Between the two cupboards of a desk's hutch lies an open bay, 712 mm wide, and this fixed shelf spans it for books and ornaments. Each cupboard wall has a housing for it, 6 mm deep and 19.2 mm high, running the full 307 mm depth of the wall. A rail, 48 mm high, runs across the front with its top flush with the shelf's. The walls are solid timber and swell in depth by about 1.5 percent over a year in a heated home. The load is 150 N and the sag may be 2 mm at most; the top is in full view at eye level and should look like old boards. We build 40 a year.

I use oak like the walls, with its grain along the span. Shelf and walls then swell in the same direction, front to back, by about the same amount, and the shelf can be glued in.

Three boards are edge-glued to 307 mm and planed to 19 mm, which enters the housings with 0.2 mm of play. The length is 723.6 mm, so each end goes 5.8 mm in and stops 0.2 mm short of the housing's floor.

Under 150 N spread over 712 mm, with a stiffness of 10,000 MPa, the sag is about 0.4 mm even without help from the front rail. Nothing thicker is needed.

Two V-grooves, 2.5 mm deep, mark the seams on top, so one solid panel reads as three boards. They run along the span and cost almost no stiffness.

CAD program (CadQuery, mm):

```python
"""Middle shelf."""

import cadquery as cq

T = 19
FIT = 0.2
HOUSING = 6
PLANK_T = 12
WIDTH = 1676
DEPTH = 678
OPENING = 380
HUTCH_Y = 340
BACK_Y = DEPTH - PLANK_T
HUTCH_STILE = 51
BAY = WIDTH - 4 * HUTCH_STILE - 2 * OPENING  # the open middle
PARTITION_D = BACK_Y - HUTCH_Y - T
SEAM_V = 2.5
SEAM_Y = (PARTITION_D / 3, 2 * PARTITION_D / 3)


panel = cq.Workplane("XY", origin=(0, 0, -T)).box(
    BAY + 2 * (HOUSING - FIT), PARTITION_D, T, centered=(True, False, False)
)
seams = (
    cq.Workplane("YZ")
    .pushPoints([(y, 0) for y in SEAM_Y])
    .polygon(4, 2 * SEAM_V)
    .extrude(BAY, both=True)
)

result = panel.cut(seams)
```
